A walking robot's hip servo hangs through its deck; this part holds the servo's lower half and carries the leg's lower bearing. Sizes in mm from the shaft's axis, z = 0 under the servo's tabs, x toward its long end.
- Deck underside at z = −5.6. It offers sockets 6.2 x 1.32, 1.6 deep, at (0, 8.04) and (16, 8.04), and a pilot for a 2 mm screw at (−8.5, 6.3).
- Servo: x = −5.9 to 16.7, 12.2 wide, down to z = −16.8. It enters from −y; its lead leaves the short end at z = −13.2.
- Tab screws, 2 mm, come through the deck at x = −8.6 and 19.4 and end at z = −10.
- Bearing plate: x = −5.9 to 22.3, 12.2 wide, z = −19.2 to −17.12, also from −y. Edge rebate at x = 5.9 to 14.1, beyond y = 3.3, up to z = −18.08. Screws from below at (19.65, ±3.2).
- Side load on the bearing 7.5 N at z = −23.
- The holder stays on when the servo is changed. 150 a year.

Servo and bearing plate both come in from the same side, so the holder is a cradle with one open flank. It is printed in PLA on its back wall. End walls, ledge and pegs then rise from the bed without support.

The pocket leaves 0.3 mm a side round the servo. Both end walls are 5.3 mm thick, and the tab screws reach 4.4 mm into them. The short end is notched below z = −10.2 for the lead.

Two pegs, 1.28 mm high with 0.1 mm a side, locate the holder under the deck. A screw of its own goes up through the post beside the notch, so the holder stays when both tab screws are out. Its head is sunk behind a 0.9 mm skirt.

The plate forms the floor. A ledge 0.96 mm thick on the back wall carries its inner edge, and two pilots in the long end's wall take its screws, one on each side of the tab screw.

The part in build123d (millimetres):

```python
"""Hip holder A."""

from build123d import *

FROM_BELOW = (180, 0, 0)
LAYER = 0.16
EDGE = 0.5
LEAD_IN = 0.3
FIT = 0.3  # a side, where a printed face slides past another
PILOT_D = 1.6
CLEAR_D = 2.3
PILOT_DEPTH = {"holder": 12, "claw": 7, "seat": 5, "stub": 7, "carrier": 5.5, "tray": 5.1, "charger": 30 * LAYER, "insert": 4.5}
SERVO_X = (-5.9, 16.7)
SERVO_W = 12.2
TAB_HOLES = (-8.6, 19.4)
POCKET_X = (SERVO_X[0] - FIT, SERVO_X[1] + FIT)
POCKET_Y = SERVO_W / 2 + FIT
FLOOR_Z = (-120 * LAYER, -107 * LAYER)
OPEN_Y = -SERVO_W / 2
NOTCH_Y = 4
NOTCH_Z = -10.2
SEAT_X = (-11.5, 22.3)
SEAT_Y = 8.6
RAMP = 2.4
PEG = (6, 7 * LAYER, 8 * LAYER)  # length, thickness and height
PEGS = [(x, SEAT_Y - PEG[1] / 2) for x in (0, 16)]
HOLDER_SCREW = (-8.5, (NOTCH_Y + SEAT_Y) / 2)
SKIRT = 0.9  # of the post, in front of that screw's head
LEDGE_X = (6, 14)
LEDGE_Y = 3.6
LEDGE_TOP = FLOOR_Z[0] + 6 * LAYER
STUB_SCREWS = [((POCKET_X[1] + SEAT_X[1]) / 2, side * 3.2) for side in (1, -1)]
DECK_Z = (-5.6, -RAMP)


def block(x, y, z, mode=Mode.ADD):
    """A box between two values on each axis."""
    with Locations((sum(x) / 2, sum(y) / 2, sum(z) / 2)):
        Box(abs(x[1] - x[0]), abs(y[1] - y[0]), abs(z[1] - z[0]), mode=mode)


def about(size, middle=0):
    return (middle - size / 2, middle + size / 2)


def cut_pocket(floor):
    """A servo's pocket down to that height, with a lead-in at its open flank."""
    (near, far), mouth = POCKET_X, OPEN_Y + EDGE
    half = [(0, POCKET_Y), (0, mouth), (2 * EDGE, mouth - 2 * EDGE)]
    with BuildSketch(Plane.XY.offset(floor), mode=Mode.PRIVATE) as pocket:
        Polygon(*[(near - x, y) for x, y in half], *[(far + x, y) for x, y in reversed(half)], align=None)
    extrude(pocket.sketch, amount=-floor, mode=Mode.SUBTRACT)


def cradle(seat, pilot_depth):
    """The servo's pocket, the notch for its lead, and the pilots of the tab screws, which begin at that height."""
    cut_pocket(FLOOR_Z[1])
    block((SEAT_X[0] - 1, POCKET_X[0]), (OPEN_Y - 1, NOTCH_Y), (FLOOR_Z[0] - 1, NOTCH_Z), Mode.SUBTRACT)
    with Locations([(x, 0, seat) for x in TAB_HOLES]):
        pilot(pilot_depth + seat)


def pilot(depth):
    """A tapping screw's pilot, with its lead-in."""
    CounterSinkHole(PILOT_D / 2, PILOT_D / 2 + LEAD_IN, depth, 90)


top, post_x = DECK_Z[0], SEAT_X[0] + SKIRT
with BuildPart() as part:
    block(SEAT_X, (OPEN_Y, SEAT_Y), (FLOOR_Z[0], top))
    chamfer(part.faces().sort_by(Axis.Y)[-1].edges(), LEAD_IN)
    cradle(top, PILOT_DEPTH["holder"])

    # the seat of the bearing plate, with a lead-in under the end wall, its ledge and its pilots
    with BuildSketch(Plane.YZ.offset(POCKET_X[0])):
        Polygon((OPEN_Y, FLOOR_Z[0]), (-OPEN_Y, FLOOR_Z[0]), (-OPEN_Y, FLOOR_Z[1]), (OPEN_Y + EDGE, FLOOR_Z[1]), (OPEN_Y, FLOOR_Z[1] + EDGE), align=None)
    extrude(amount=SEAT_X[1] - POCKET_X[0], mode=Mode.SUBTRACT)
    block(LEDGE_X, (LEDGE_Y, POCKET_Y), (FLOOR_Z[0], LEDGE_TOP))
    chamfer(part.edges().filter_by_position(Axis.Y, LEDGE_Y - 0.01, LEDGE_Y + 0.01).filter_by(Axis.Z), EDGE)
    with Locations([Location((x, y, FLOOR_Z[1]), FROM_BELOW) for x, y in STUB_SCREWS]):
        pilot(PILOT_DEPTH["stub"])

    # its own screw, with the head sunk behind a skirt, and the pegs
    block((post_x, POCKET_X[0]), (NOTCH_Y, SEAT_Y), FLOOR_Z, Mode.SUBTRACT)
    with Locations((*HOLDER_SCREW, top)):
        Hole(CLEAR_D / 2)
    for x, y in PEGS:
        block(about(PEG[0], x), about(PEG[1], y), (top - LEAD_IN, top + PEG[2]))
    chamfer(part.edges().group_by(Axis.Z)[-1], LEAD_IN)

result = part.part
```
